- A hood over the three terminals to which an installer bolts 70 mm² cables, in the rear of a battery cabinet. They are live, 384 V nominal, and should be visible with the hood on.
- Datum: floor sheet, middle terminal, rear faces of the terminal bars; x across, y rearward, z up, mm.
- Bars: 25 wide at x −35, 0, 35, up to z 125. M10 bolt heads reach y 9 before a lug is added.
- The cables rise from the bars and turn forward through a front shield at z 236 to 281. This shield stands at y −40, is 145 wide and 281.5 high, and has side wings that run 20 rearward.
- Floor: M5 threads at x ±55, y 48, reached from the rear.
- The cabinet's rear cover lies at y 66.
- No opening may admit a test finger of 12 mm.
- 0 to 40 °C; 1,000 a year.

The shield closes the front, so the hood needs a back, two sides, a top and a foot. I make it from one 2 mm sheet of clear, flame-retardant polycarbonate, routed and bent hot; a laser would char its edges. It insulates, and the joints can be inspected through it.

The hood slips over the shield from the rear: it is 146 wide inside, 0.5 more than the shield on each side, and its top clears the shield by 0.5. Its sides run forward to the shield's face and so overlap the wings by 20.

The back stands at y 32, which is 23 mm behind the bare bolt heads and leaves room for lugs. The top lies 157 above the bar ends, where the stiff cables turn forward.

The foot points rearward, 26 deep, so that its two screws are in the open once the rear cover is off. It ends 8 short of that cover.

The sheet is relieved at the corners for bending. The gaps left there and under the sides are 6 mm at most, too small for the finger.

The model, in FreeCAD:

```python
"""Terminal guard.

x and z are the brief's; y 0 is the inner face of the back, at y 32 in the brief.
DECK, GUARD_Y, GUARD_TOP and GUARD_SCREW_Y are places in the cabinet, where the floor sheet
lies at z 90 and the rear faces of the terminal bars at y 380.
"""

import math

import FreeCAD as App
import Part
from FreeCAD import Vector

FRAME_T = 2
M5 = 5
CLEAR = {M5: 5.5}  # ISO 273 medium
DECK = 90
GUARD_Y, GUARD_TOP, GUARD_W, GUARD_DEEP = 412, 372, 150, 72
GUARD_FOOT, GUARD_SCREW_X, GUARD_SCREW_Y = 26, 55, 428


def rounded(points, radii):
    """Edges along the points, with an arc at each square corner between the ends."""
    edges, last = [], points[0]
    for a, p, b, r in zip(points, points[1:], points[2:], radii):
        u, v = (a - p).normalize(), (b - p).normalize()
        start, end = p + u * r, p + v * r
        middle = p + (u + v) * (r * (1 - math.sqrt(0.5)))
        edges.append(Part.LineSegment(last, start).toShape())
        edges.append(Part.Arc(start, middle, end).toShape())
        last = end
    edges.append(Part.LineSegment(last, points[-1]).toShape())
    return edges


def strip(normal, line, t):
    """Section of bent sheet with square bends. The metal lies left of the line; inside radii are t."""
    lefts = [normal.cross(b - a).normalize() for a, b in zip(line, line[1:])]
    pairs = list(zip([lefts[0], *lefts], [*lefts, lefts[-1]]))
    back = [p + (a + b) * (t / (1 + a.dot(b))) for p, (a, b) in zip(line, pairs)]
    radii = [2 * t if a.cross(b).dot(normal) > 0 else t for a, b in pairs[1:-1]]
    edges = rounded(line, radii)
    edges.append(Part.LineSegment(line[-1], back[-1]).toShape())
    edges += rounded(back[::-1], [3 * t - r for r in radii[::-1]])
    edges.append(Part.LineSegment(back[0], line[0]).toShape())
    return Part.Face(Part.Wire(edges))


GUARD_SPOTS = [(x, GUARD_SCREW_Y - GUARD_Y) for x in (-GUARD_SCREW_X, GUARD_SCREW_X)]

t, half, top = FRAME_T, GUARD_W / 2, GUARD_TOP - DECK

x = half - 3 * t
line = [Vector(-x, y, z) for y, z in [(-GUARD_DEEP, top), (0, top), (0, 0), (GUARD_FOOT, 0)]]
part = strip(Vector(1, 0, 0), line, t).extrude(Vector(2 * x, 0, 0))

line = [Vector(x, y, 3 * t) for x, y in [(half, -GUARD_DEEP), (half, t), (-half, t), (-half, -GUARD_DEEP)]]
sides = strip(Vector(0, 0, 1), line, t).extrude(Vector(0, 0, top - 5 * t))
part = part.fuse(sides).removeSplitter()

holes = [Part.makeCylinder(CLEAR[M5] / 2, 3 * t, Vector(x, y, -t)) for x, y in GUARD_SPOTS]
result = part.cut(holes)
Part.show(result)
```
